This ring does all the sealing in a small butterfly valve: disc, shafts and the joint between two body halves. The halves close metal to metal around it.

Taking the pipe's axis and the joint plane as datums, its pocket is 22 mm wide between two lips, which run from the 24 mm bore out to 29.6 diameter. Behind the lips the pocket widens to 28 mm and ends at 38 diameter. A disc with a 25.5 rim turns inside the ring. Its two 14 mm bosses pass out through it at right angles to the pipe, in the joint plane. A 14.9 mm bush surrounds each shaft, its inner face 17 mm from the pipe's axis.

It sees air, nitrogen or water, from 1 Pa to 16 bar and -9 to 93 °C. It must not be sucked into the bore, and it must let a hand turn the disc. Yearly need: 2,000.

Silicone of 70 Shore A covers the temperatures and yields enough for a hand to turn the disc. The section is a T, so that the body's lips hold it against vacuum.

Squeeze sets the sizes. The bore is moulded at 24, which alone would put the disc's rim 0.75 mm into the rubber. But the ring, squeezed by the lips and bosses, has some 800 mm³ more rubber than its pocket has room for. That swells into the bore, over about 1,330 mm² of free surface, by some 0.6 mm, so as fitted the rim presses in about 1.4 mm. The inner band is 24.6 wide and closes to 22, about 11 %. The hooks start at 27.4 diameter, so 5.3 mm of rubber goes into a 4.2 mm groove, 21 %. They are 27.6 wide in 28, and spread to fill that; the rest of what the lips displace goes toward the bore.

The shaft holes are 13.2 for 14 mm bosses. Each opens into a flat 15 mm seat at 17.3 mm from the axis, so the bush presses in 0.3 mm and backs the rubber there. Two 1.2 mm grooves down the outside vent the hook grooves to the joint.

It is compression moulded. Both hook recesses open along the axis, so only the shaft holes need side pins.

The part in build123d (millimetres):

```python
"""Seat."""

from build123d import *

BORE_D = 24
BED_D = 15
BED_END = 30
SEAT_D, SEAT_W, BAND_W, HOOK_D, SEAT_R = 38, 27.6, 24.6, 27.4, 0.5
SEAT_HOLE_D, VENT_D = 13.2, 1.2
BUSH_LEN = 13
BUSH_NIP = 0.3
BUSH_START = BED_END - BUSH_LEN
UP = (Align.CENTER, Align.CENTER, Align.MIN)


def rims(part, *places):
    """The circular edges round Z at each (diameter, height)."""
    circles = part.edges().filter_by(GeomType.CIRCLE)
    return [e for e in circles for d, z in places if abs(e.radius - d / 2) < 0.01 and (e.arc_center - Vector(0, 0, z)).length < 0.01]


def radial(angle, radius, drop):
    """A plane at this radius from Z that faces outward, so many degrees clockwise from +X."""
    way = Vector(1, 0, 0).rotate(Axis.Z, -angle)
    return Plane(way * radius - Vector(0, 0, drop), z_dir=way)


with BuildPart() as seat:
    Cylinder(SEAT_D / 2, SEAT_W)
    Hole(BORE_D / 2)
    with Locations(Plane.XY.offset(BAND_W / 2), -Plane.XY.offset(-BAND_W / 2)):
        Cylinder(HOOK_D / 2, SEAT_W, align=UP, mode=Mode.SUBTRACT)
    fillet(rims(seat, *[(d, side * w / 2) for d, w in ((SEAT_D, SEAT_W), (HOOK_D, SEAT_W), (HOOK_D, BAND_W)) for side in (1, -1)]), SEAT_R)
    with Locations(*[radial(a, SEAT_D / 2, 0) for a in (90, 270)]):  # tight on the disc's bosses, with a flat seat for each bush
        CounterBoreHole(SEAT_HOLE_D / 2, BED_D / 2, SEAT_D / 2 - BUSH_START - BUSH_NIP, SEAT_D / 2)
    with PolarLocations(SEAT_D / 2, 2):  # vent both grooves to the body's joint
        Hole(VENT_D / 2)

result = seat.part
```
